- Receives a 2.4 GHz handset at 30 m, for a toy drone; the band's middle is 2.44 GHz.
- It is soldered in a 0.8 mm hole through a board 1 mm thick and 30 mm square. Datum: the board's centre and top face, axes along its edges. The hole is at (-8.3, 8.3).
- Room: 6 mm above the board, within 14 mm of its centre.
- Keep clear of a power switch at (-1.5, -1.5) with a pushing stem above it, and of a 5.6 mm foam pad at (5.8, -5.8).
- Plug sockets 1.4 mm high line the board's edges.
- It must hold its shape in falls. As cheap as possible, at 200,000 a year.

A quarter wave at 2.44 GHz is 300 / 2.44 / 4 = 30.7 mm, and there is only 6 mm of height. A bought chip antenna would cost more than a piece of copper wire, so I fold the wire over the board.

It rises 5.4 mm from its solder end, runs 16.6 mm along one side and turns 10 mm across. The two bends have a 1.5 mm radius, which brings the length along the wire to 30.7 mm. The end shows 0.4 mm under the board for the solder.

The wire is 0.6 mm thick, so it stands by itself and drops easily into the 0.8 mm hole. Its axis runs 4 mm above the board, inside the rows of sockets, and its path goes round the switch's stem and the foam. Folding costs some range against a straight wire, so the 30 m is to be tested.

On its soldered foot alone, the wire would not hold its shape in falls. A 1 m fall stopped in 2 mm is 500 g: the 0.065 g of wire beyond the foot then pulls with 0.32 N at 11 mm, or 3.5 N mm, which is 165 MPa in the 0.6 mm section, and soft copper yields at about 70 MPa. So after soldering, a bead of hot-melt glue 4 mm wide fills the 3.7 mm between the board and the wire at the bend near (8.3, 8.3), and closes round the wire. Only the last 10 mm then hang free: their 0.025 g pulls with 0.12 N at 5 mm, or 0.6 N mm, which is about 30 MPa. The run between foot and bead is held at both ends and takes less. The glue shifts the tuning a little, so the range is to be tested with the bead in place.

CAD program (FreeCAD, mm):

```python
"""Antenna. The origin is the middle of its solder end, at (-8.3, 8.3, -1.4) from the board's datum; z points up from the board."""

import math

import FreeCAD as App
import Part
from FreeCAD import Vector

ANTENNA_D = 0.6
ANTENNA_BEND = 1.5
ANTENNA_RUNS = (5.4, 16.6, 10.0)    # a bead of hot-melt glue holds the second bend to the board

up, along, across = ANTENNA_RUNS
r = ANTENNA_BEND
k = r * (1 - math.sqrt(0.5))    # from a bend's tangent lines to the middle of its arc

way = Part.Wire([
    Part.makeLine(Vector(0, 0, 0), Vector(0, 0, up - r)),
    Part.Arc(Vector(0, 0, up - r), Vector(k, 0, up - k), Vector(r, 0, up)).toShape(),
    Part.makeLine(Vector(r, 0, up), Vector(along - r, 0, up)),
    Part.Arc(Vector(along - r, 0, up), Vector(along - k, -k, up), Vector(along, -r, up)).toShape(),
    Part.makeLine(Vector(along, -r, up), Vector(along, -across, up)),
])
profile = Part.Wire([Part.makeCircle(ANTENNA_D / 2)])
wire = way.makePipeShell([profile], True, False)

result = wire
Part.show(result)
```
